A toy robot's right arm is a hollow shell in two halves, clamped round a driven axle at the shoulder and round a hand at the wrist. This is the front half. Datum: the shoulder's centre, in the halves' seam; distances in mm, inward meaning toward the torso.

- Torso: its side is 13.2 inward.
- Axle: 6 across, with an 8.6 flange from 10.8 to 9.3 inward. Before the arm is turned on the axle, a lug on the flange points down the arm. It reaches 5.8 from the axis, and its two flanks leave the flange at a tangent, at 45° to the lug's middle line. It must stop the arm when a hand has turned it 135° back.
- O-ring: 6 across outside, 1.5 cord, 7.9 inward on a spigot, 3 across, at the axle's end. Clamped, it should slip at about 50 N mm.
- Rear half: 2.3 screws from behind, 2.7 inward at shoulder height, and 1.0 outward at 29 below.
- Hand: a neck 6 wide and 4 thick, from 2 inward to 4 outward, passes the wrist 38.5 below. Its head, 10 wide, lies behind a 1.7 wall.
- 200,000 a year.

The clamp is the heart of this arm: closing the shells must also set the slip. Half of a 5.4 mm bore lies round the 6 mm O-ring and squeezes its cord by 20 %. The upper screw sits close beside it, so the shells can't gape there. The slip torque is still to be tested.

A pocket next to the ring takes the axle's flange and so holds the arm on. Its flat ceiling, 4.3 mm above the axis, meets the flank of the lug at 135°.

The shell is ABS, moulded and drawn forward from the seam, with 1.7 mm walls. The shoulder is a ball of 13.5 mm radius, cut flat 13.0 mm inward. That leaves 0.2 mm to the torso, and a short collar there bears on it when the arm is pressed inward.

Two bosses, 4.8 mm across, stand 1 mm past the seam and locate the rear half. Their pilot holes are blind, so the front shows no screws. A notch at the wrist takes half of the hand's neck.

The part in CadQuery (millimetres):

```python
"""Right arm front."""

import math
import cadquery as cq

WALL, DRAFT = 1.7, 0.8
SCREW_D, PILOT_D = 2.3, 1.9
BOSS_D = 4.8
SPIGOT = 1.0  # a boss enters its tube by SPIGOT
BALL_R = 13.5
ARM_SEAT_X = -13.0
UPPER_ARM = ((12, -6.2), (9.2, -11.4), (8.1, -12.4), (8.1, -14.2), (7.6, -14.5), (7.4, -17), (5.7, -18), (5.4, -25))
UPPER_ARM_BORE = ((10.5, -5.4), (7.8, -10.4), (6.5, -11.7), (6.3, -13.6), (6.0, -14.4), (5.7, -16), (4.1, -17.1), (3.8, -25))
FOREARM = ((-48, -3, 10.6, 7.2, 7.2, 2.1, 2.1), (-39, -7.6, 13, 10.3, 10.3, 2.1, 2.1), (-31, -9.3, 13.8, 11.5, 11.5, 2.1, 2.1), (-23, -7.9, 13.7, 10.4, 10.4, 2.1, 2.1), (-13, -3, 12.5, 6.3, 6.3, 2.1, 2.1))
WRIST_Z = -38.5
CUFF = ((-13, -21), (-13, WRIST_Z), (6.5, WRIST_Z), (17, -50), (17, -11.5), (7, -21))
BALL_SCREW, CUFF_SCREW = (-2.7, 0.0), (1.0, -29.0)
AXLE_D = 6.0
AXLE_FLANGE_D = 8.6
STOP_LUG_R = 5.8  # the lug that stops an arm on its lever
AXLE_FLANGE = (-10.8, -9.3)  # inside the ball's wall
RING_BORE, RING_CORD, RING_SQUEEZE, RING_X = 3.0, 1.5, 0.2, -7.9  # the O-ring of each arm's friction joint
HAND_NECK = (-2.0, 4.0)
HAND_NECK_T = 4.0
RUN = 0.25
SLOPE = math.tan(math.radians(DRAFT))
BORE_SLOPE = 0.011


def rod(d, x0, x1):
    """A round bar along the x axis."""
    return cq.Workplane("YZ", origin=(x0, 0, 0)).circle(d / 2).extrude(x1 - x0)


def post(d, at, tip, root, grow=SLOPE):
    """A boss or core pin along y at (x, z), d across at its tip."""
    length = tip - root
    return cq.Workplane(obj=cq.Solid.makeCone(
        d / 2, d / 2 + grow * length, length, cq.Vector(at[0], tip, at[1]), cq.Vector(0, -1, 0)))


def grown(points, by):
    """A closed outline moved outward."""
    ring = [cq.Vector(*p) for p in points]
    turn = math.copysign(1, sum(a.x * b.y - a.y * b.x for a, b in zip(ring, ring[1:] + ring[:1])))
    out = []
    for a, b, c in zip(ring[-1:] + ring[:-1], ring, ring[1:] + ring[:1]):
        u, v = (b - a).normalized(), (c - b).normalized()
        p = b + cq.Vector(u.y + v.y, -u.x - v.x) * (turn * by / (1 + u.dot(v)))
        out.append((p.x, p.y))
    return out


def prism(points, tip, root, by=0.0, grow=SLOPE):
    """An outline (x, z), moved out by `by`, drawn along y from tip to root with draft."""
    a, b = ([cq.Vector(x, y, z) for x, z in grown(points, by + grow * abs(y - tip))] for y in (tip, root))
    loops = [a, b, *([a[k - 1], a[k], b[k], b[k - 1]] for k in range(len(a)))]
    faces = [cq.Face.makeFromWires(cq.Wire.makePolygon(loop, close=True)) for loop in loops]
    return cq.Workplane(obj=cq.Solid.makeSolid(cq.Shell.makeShell(faces)))


def rib(x0, x1, z0, z1, tip, root):
    return prism(((x0, z0), (x1, z0), (x1, z1), (x0, z1)), tip, root)


def boss(at):
    """The front half of a screwed joint along y."""
    return post(BOSS_D, at, SPIGOT, -45)


def boss_hole(at, depth):
    """The hole for a tapping screw, with its lead-in."""
    hole = post(PILOT_D, at, SPIGOT, SPIGOT - depth, -BORE_SLOPE)
    return hole.union(post(SCREW_D + 0.2, at, SPIGOT + 0.1, SPIGOT - 0.6, -0.7))


def section(z, lo, hi, deep, full, lean):
    """Half a rounded outline at height z, from lo to hi in x. It starts 1 behind the seam and leans in for draft."""
    mid, half, high = (lo + hi) / 2, (hi - lo) / 2, deep + 1
    lean = min(lean * high, 0.5 * half)
    turns = [k * math.pi / 400 for k in range(401)]
    rise = [abs(math.sin(t)) ** (2 / full) if 0 < k < 400 else 0 for k, t in enumerate(turns)]
    fine = [cq.Vector(mid + (half - lean * r) * math.copysign(abs(math.cos(t)) ** (2 / full), math.cos(t)), 1 - high * r, z) for t, r in zip(turns, rise)]
    run = [0.0]
    for a, b in zip(fine, fine[1:]):
        run.append(run[-1] + (b - a).Length)
    points, i = [fine[0]], 0
    for k in range(1, 14):
        s = run[-1] * k / 14
        while run[i + 1] <= s:
            i += 1
        points.append(fine[i] + (fine[i + 1] - fine[i]) * ((s - run[i]) / (run[i + 1] - run[i])))
    points.append(fine[-1])
    ways = [cq.Vector(-lean, way * high, 0).normalized() * (run[-1] / 14) for way in (-1, 1)]
    curve = cq.Edge.makeSpline(points, tangents=ways, parameters=list(range(15)), scale=False)
    return cq.Wire.assembleEdges([curve, cq.Edge.makeLine(fine[-1], fine[0])])


def even(rows, count):
    """Rows at even steps, on curves that pass through the given ones without overshoot."""
    steps = [math.hypot(b[0] - a[0], max(abs(v - u) for u, v in zip(a[1:5], b[1:5]))) for a, b in zip(rows, rows[1:])]
    rates = [[(v - u) / h for u, v in zip(a, b)] for a, b, h in zip(rows, rows[1:], steps)]
    slopes = [rates[0], *([2 * p * q / (p + q) if p * q > 0 else 0 for p, q in zip(a, b)] for a, b in zip(rates, rates[1:])), rates[-1]]
    out = []
    for i in range(count):
        s, k = i * sum(steps) / (count - 1), 0
        while k < len(steps) - 1 and s > steps[k]:
            s, k = s - steps[k], k + 1
        t, h = s / steps[k], steps[k]
        out.append([(1 + 2 * t) * (1 - t) ** 2 * a + t * (1 - t) ** 2 * h * p + t * t * (3 - 2 * t) * b + t * t * (t - 1) * h * q
                    for a, b, p, q in zip(rows[k], rows[k + 1], slopes[k], slopes[k + 1])])
    return out


def sculpted(rows, wall, count):
    """The front half of a smooth body, `wall` inside its skin."""
    rows, wires = even(rows, count), []
    for k, row in enumerate(rows):
        a, b = rows[max(k - 1, 0)], rows[min(k + 1, count - 1)]
        tilts = [math.atan2(way * (b[i] - a[i]), b[0] - a[0]) for i, way in ((1, -1), (2, 1), (3, 1))]
        mean = sum(tilts) / 3
        back = [wall * (math.cos(t) + (math.sin(t) - math.sin(mean)) * math.tan(t)) for t in tilts]
        lean = 0.022 * min(1 / math.cos(mean), 4)
        wires.append(section(row[0] + wall * math.sin(mean), row[1] + back[0], row[2] - back[1], row[3] - back[2], row[5], lean))
    return cq.Workplane(obj=cq.Solid.makeLoft(wires))


def upper_arm(wall):
    """The shoulder ball and the stepped neck below it."""
    k, top = wall / WALL, BALL_R - wall
    steps = [(r + (u - r) * k, z + (v - z) * k) for (r, z), (u, v) in zip(UPPER_ARM, UPPER_ARM_BORE)]
    scale = top / math.hypot(*steps[0])
    steps[0] = (steps[0][0] * scale, steps[0][1] * scale)
    return (
        cq.Workplane("XZ")
        .moveTo(0, top)
        .threePointArc((top, 0), steps[0])
        .polyline([*steps[1:], (0, steps[-1][1])], includeCurrent=True)
        .close()
        .revolve(180, (0, 0), (0, -1))
    )


def arm_body(wall=0.0):
    forearm = sculpted(FOREARM, wall, 8).intersect(prism(CUFF, 0, -14, -wall, -0.02))
    return upper_arm(wall).union(forearm)


def make_left_arm_front():
    # A short collar faces the torso, and bears on it when the arm is pressed inward
    collar = (
        cq.Workplane("XZ")
        .polyline([(-14, 0), (-7, 0), (-7, 10.6), (-14, 7)])
        .close()
        .revolve(180, (0, 0), (1, 0))
    )
    half = (
        arm_body()
        .union(collar)
        .cut(rib(-20, ARM_SEAT_X, -12, 12, 0, -15))
        .cut(arm_body(WALL))
    )

    # The upper screw closes this seat on the O-ring, so the arm can be set by hand; it should slip at about 50 N mm, which is still to be tested
    (near, far), r = AXLE_FLANGE, AXLE_FLANGE_D / 2
    seat = (
        rib(ARM_SEAT_X, RING_X + 1.7, -STOP_LUG_R - 1.7, r + 1.4, 0, -15)
        .cut(rib(near - 0.1, far + 0.1, -r, r, -9, 1))
        .cut(rod(RING_BORE + 2 * RING_CORD * (1 - RING_SQUEEZE), -20, 0))
    )

    # Bosses and ribs end inside the wall of the half shell
    outside = cq.Workplane("XY", origin=(0, -75, 50)).box(300, 150, 400).cut(arm_body(WALL / 2))
    for feature in (seat, boss(BALL_SCREW), boss(CUFF_SCREW)):
        half = half.union(feature.cut(outside))
    half = half.cut(boss_hole(BALL_SCREW, 12.5)).cut(boss_hole(CUFF_SCREW, 11))

    # The lever's lug swings in this pocket, until its flank lies against the flat ceiling
    swing = rib(near - 0.1, far + 0.1, -9, r - 0.04, -(STOP_LUG_R + 0.4), 1).intersect(rod(2 * STOP_LUG_R + 0.6, -20, 0))

    # The seats of the lever's axle and of the hand's neck, half in each shell
    axle = rod(AXLE_D + RUN, -30, -10.5)
    depth = HAND_NECK_T / 2 + 0.05
    neck = cq.Workplane("XY", origin=(HAND_NECK[0] - 0.05, -depth, -70)).box(
        HAND_NECK[1] - HAND_NECK[0] + 0.1, depth + 1, WRIST_Z + WALL + 0.5 + 70, centered=False)
    return half.cut(swing).cut(axle).cut(neck)


result = make_left_arm_front().mirror("YZ")
```
